Job: the stationary pole of a small DC magnet, which draws a 13 mm steel plunger against itself.

The datum is the inner face of the frame's back, a 2.5 mm steel sheet with a 6 mm hole on the magnet's axis.
- The pole face lies 25.9 mm in front of the datum, flat and square to the axis, behind a 0.1 mm shim of 13 mm diameter.
- The coil former slides over it with a bore of 13.25 mm at its tightest. A rubber ring of 13 mm inside diameter sits round it against the sheet.
- Behind the sheet there is 1 mm of free depth.
- As the gap closes, the pull on the pole can reach 170 N forwards. A 35 g plunger then strikes it.
- It must never work loose; small presses are available, welding is not.
- 50,000 a year.

The pole should match the plunger, so the core is 13 mm across and 25.9 mm long, with a 0.4 mm chamfer that leads the ring and the coil on. Its flat shoulder stands on the frame, which gives the flux a wide path and takes the plunger's blow.

With only 1 mm behind the sheet, a nut won't fit. The core therefore ends in a 5.8 mm tail that is riveted over into a head 8 mm across and 0.7 mm high. The tail swells to fill the 6 mm hole. At 170 N the tail's 26 mm² carries 6.5 MPa, and the head's 12.8 mm² in shear carries 13 MPa.

Before riveting, the tail stands 1.5 mm out of the sheet. That is the head's 35.2 mm³ and the 4.6 mm³ that fill the hole. A tail with the head's volume alone would stand out 1.33 mm, and the head would come out only 0.6 mm high.

That joint picks the material. A free-cutting steel could split when upset, while C10C is made for cold forming and is soft enough magnetically. The core is turned from bar, which gives a square pole face, then zinc plated before riveting.

The part in FreeCAD (millimetres):

```python
"""Fixed core. The pole face is at x = 0 and x runs backwards; the inner face of the frame's back, the brief's datum, is at x = POLE_L."""

import FreeCAD as App
import Part
from FreeCAD import Vector

SHEET = 2.5
FRAME_L = 74
BACK_X = FRAME_L - SHEET
STROKE, SHIM = 7, 0.1
NOSE_X = 0.5
CORE_D, CORE_L, EDGE = 13, 38, 0.4
POLE_X = NOSE_X + CORE_L + STROKE + SHIM
POLE_L = BACK_X - POLE_X
RIVET_D, RIVET_HEAD, RIVET_H = 5.8, 8, 0.7  # riveting swells the shank to fill its hole
RIVET_HOLE = 6

X = Vector(1, 0, 0)

riveted = True

back = POLE_L + SHEET
head = Part.makeCylinder(RIVET_HEAD / 2, RIVET_H, Vector(back, 0, 0), X)
tail_l = RIVET_H * (RIVET_HEAD / RIVET_D) ** 2 + SHEET * ((RIVET_HOLE / RIVET_D) ** 2 - 1)  # metal for the head and to fill the hole
tail = Part.makeCylinder(RIVET_D / 2, tail_l, Vector(back, 0, 0), X)
shank = Part.makeCylinder(RIVET_D / 2, SHEET, Vector(POLE_L, 0, 0), X)

core = Part.makeCylinder(CORE_D / 2, POLE_L, Vector(0, 0, 0), X)
core = core.makeChamfer(EDGE, [e for e in core.Edges if abs(e.CenterOfMass.x) < 1e-6])
core = core.multiFuse([shank, head if riveted else tail]).removeSplitter()

result = core
Part.show(result)
```
